Close the rear end of the filler's base, an upturned trough of 1.2 mm sheet, and carry the air gear on it.

The trough is 267.6 mm wide inside and 142.8 high under its top. Its shoulders have an inner radius of 26, starting 116.8 up. Each side has two 5.5 mm holes, 12 and 108 up, 39 mm in from your panel's outer face. M5 screws come in from outside, and nobody can hold a nut inside.

Positions below are from the middle of the lower edge, x to the right as seen from inside. Inside, a 0.65 kg valve bank has M5 threads at x 45, heights 74 and 114. Outside, an air regulator with its valves, about 0.6 kg, has M5 threads at x -74 and -46, height 82. A cable grommet for a 14 mm hole goes at x 40, height 13. Someone may tug the air tube with 50 N. Wiped down wet; 300 a year.

One piece of 1.2 mm 304, laser-cut and folded twice, does the job. All holes are cut flat.

The two side flanges do two things: they stiffen the sheet against a tug on the air tube, and they take the side screws. They are 50 mm deep, so the holes at 39 keep 11 mm of sheet behind them, enough for M5 weld nuts on the inside. They stop at 116 mm, just below where the trough's shoulders begin to curve.

Above that the panel steps in 3 mm a side and its corners are rounded 25, so it clears the shoulders. Its top stays 0.5 mm under the trough's.

Across the flanges it is 267.6, the trough's own width, so it fits size for size and the thin sides have to give a little. Four 5.5 mm holes carry the valve bank and regulator, and a 14 mm hole takes the grommet.

The model, in build123d:

```python
"""Rear panel."""

from build123d import *

FILLER_X = -140
STAND_YS = (648, 1728)
BASE_Y, BASE_L, BASE_W, BASE_Z, BASE_H, BASE_R = 628, 1142, 270, 768, 144, 26
BASE_T, PANEL_INSET, PANEL_FLANGE = 1.2, 3, 50
BASE_END = BASE_Y + BASE_L
TAB_SCREW_Z = 780
PANEL_SCREW_Z = 876
BANK_X, BANK_Z, REGULATOR_X, REGULATOR_Z = -95, 862, -200, 850
DUMP_GROMMET_AT = (-100, 781)
BANK_BOLTS = 40
REGULATOR_BOLTS = 28
GROMMET_HOLE = 14
UP = (0, 0, 1)
RIGHT = (1, 0, 0)
REAR = (0, 1, 0)
SIDES = (-1, 1)
CUT = Mode.SUBTRACT
STANDING = (Align.CENTER, Align.MIN)


def on(x, y, z, way=UP, across=None):
    """A place whose z axis points along way and whose x axis along across."""
    return Location(Plane((x, y, z), across or (REAR if way[0] else RIGHT), way))


def boss(d, z0, z1, mode=Mode.ADD):
    with Locations((0, 0, (z0 + z1) / 2)):
        Cylinder(d / 2, abs(z1 - z0), mode=mode)


def drill(d, depth, *places):
    """Holes that go in against each place's z axis."""
    with Locations(*places):
        boss(d, -depth, 0, CUT)


def folded(corners, thickness, radius):
    """Section of a sheet that is folded one way; corners lie on its outside, radius is the inner one."""
    sections = []
    for side in (Side.LEFT, Side.RIGHT):
        with BuildSketch() as section:
            with BuildLine():
                FilletPolyline(*corners, radius=radius + thickness)
                offset(amount=thickness, side=side)
            make_face()
        sections.append(section.sketch)
    return min(sections, key=lambda s: s.area)


PANEL_YS = (BASE_Y + PANEL_INSET, BASE_END - PANEL_INSET)
BANK_HOLES = [(BANK_X, BANK_Z + k * BANK_BOLTS / 2) for k in SIDES]
REGULATOR_HOLES = [(REGULATOR_X + k * REGULATOR_BOLTS / 2, REGULATOR_Z) for k in SIDES]
inward = -1
screw_y = STAND_YS[1] - PANEL_YS[1]
holes = [(5.5, BANK_HOLES + REGULATOR_HOLES), (GROMMET_HOLE, [DUMP_GROMMET_AT])]

half, flange_h = BASE_W / 2 - BASE_T, BASE_H - BASE_R - 2
with BuildPart() as panel:
    with BuildSketch():
        add(folded([(-half, inward * PANEL_FLANGE), (-half, 0), (half, 0), (half, inward * PANEL_FLANGE)], BASE_T, BASE_T))
    extrude(amount=BASE_H)
    with BuildSketch(Plane.XZ) as outline:
        Rectangle(2 * half - 6, BASE_H - BASE_T - 0.5, align=STANDING)
        fillet(outline.vertices().group_by(Axis.Y)[-1], BASE_R - 1)
        Rectangle(BASE_W, flange_h, align=STANDING)
    extrude(amount=PANEL_FLANGE, both=True, mode=Mode.INTERSECT)
    drill(5.5, 2 * half, *[on(half, screw_y, z - BASE_Z, RIGHT) for z in (TAB_SCREW_Z, PANEL_SCREW_Z)])
    for d, places in holes:
        drill(d, BASE_T, *[on(x - FILLER_X, 0, z - BASE_Z, (0, -inward, 0)) for x, z in places])

result = panel.part
```
